The bow camera of an underwater drone tilts 90° up and down in dry air behind a dome, and this part holds it. The datum is the tilt axis (x), with z forward. The camera is a 20 × 20 mm block from z −21.5 to −5.5 mm, weighs 16 g, and has a 12 mm lens to z 3 mm; it goes in from behind and is shut in by a cover on two 2.2 mm tapping screws. At x −14 mm a servo drives through a horn 2.5 mm thick, with a 7 mm hub and a 4 mm arm reaching 16 mm back, held by an M2 screw, at 0.3 N m peak. An M3 pivot screw enters from x 14 mm. Servo and fork leave x −14.5 to 18 mm free, and turning parts must stay within 37 mm of the axis. Build 20 a year.

Camera pocket, horn seat and pivot seat face three ways, and only 20 are needed a year, so I print the part in PA12 by powder sintering.

It is a box 28 mm wide and 33 mm high, with a 20.4 mm square pocket open to the rear. A 2 mm front wall with a 12.6 mm hole stops the camera and passes the lens. The extra height holds the cover's screws, in 1.8 mm pilots above and below the pocket.

Two ears, 4 mm thick, reach forward to the tilt axis. One has the horn's outline sunk 2.5 mm deep with 0.25 mm of play. The arm takes the torque as a key, about 0.3 / 0.014 = 21 N near its tip, and the M2 screw only holds it in. The other ear takes a brass insert for the pivot screw, because nylon threads would wear.

The rear corners swing at 27 mm, which leaves room for cover and screw heads.

The model, in CadQuery:

```python
"""Gimbal body."""

import cadquery as cq

SIDES = (-1, 1)
CLEAR = {2: 2.4, 3: 3.4, 4: 4.5, 5: 5.5, 6: 6.6, 10: 10.5}
PILOT = 1.8  # for 2.2 tapping screws

PRINT_PLAY = 0.25  # a side, round the servo's horn in its printed seat
CAMERA_W = 20
CAMERA_Z = (-21.5, -5.5)
LENS_D = 12
BOX_W = 28
BOX_H = 33
BOX_WALL = 2
COVER_SCREW_Y = 13.3
FORK_T = 4
HORN_HUB, HORN_W, HORN_L, HORN_T = 7, 4, 14, 2.5


def camera_box():
    height = CAMERA_Z[1] - CAMERA_Z[0]
    base = cq.Workplane("XY", origin=(0, 0, CAMERA_Z[0]))
    pocket = base.rect(CAMERA_W + 0.4, CAMERA_W + 0.4).extrude(height)
    lens = base.workplane(offset=height).circle(LENS_D / 2 + 0.3).extrude(-CAMERA_Z[1])
    screws = base.pushPoints([(0, s * COVER_SCREW_Y) for s in SIDES]).circle(PILOT / 2).extrude(7)
    return base.rect(BOX_W, BOX_H).extrude(height + BOX_WALL).cut(pocket).cut(lens).cut(screws)


def fork(x):
    return (
        cq.Workplane("YZ", origin=(x, 0, 0))
        .polyline([(9, CAMERA_Z[1]), (6, 6), (-6, 6), (-9, CAMERA_Z[1])])
        .close()
        .extrude(FORK_T)
        .edges("|X")
        .edges(">Z")
        .fillet(6)
    )


def horn(play=0):
    """The servo's one-armed horn, which keys it to the gimbal body."""
    plane = cq.Workplane("YZ", origin=(-BOX_W / 2, 0, 0))
    width = HORN_W + 2 * play
    arm = plane.center(0, -HORN_L / 2).slot2D(HORN_L + width, width, 90).extrude(HORN_T)
    return plane.circle(HORN_HUB / 2 + play).extrude(HORN_T).union(arm)


body = camera_box()
for x in (-BOX_W / 2, BOX_W / 2 - FORK_T):
    body = body.union(fork(x))
body = body.cut(horn(PRINT_PLAY))
body = body.cut(cq.Workplane("YZ", origin=(-BOX_W / 2, 0, 0)).circle(CLEAR[2] / 2).extrude(FORK_T))
body = body.cut(cq.Workplane("YZ", origin=(BOX_W / 2, 0, 0)).circle(4 / 2).extrude(-FORK_T))  # for an M3 heat-set insert

result = body
```
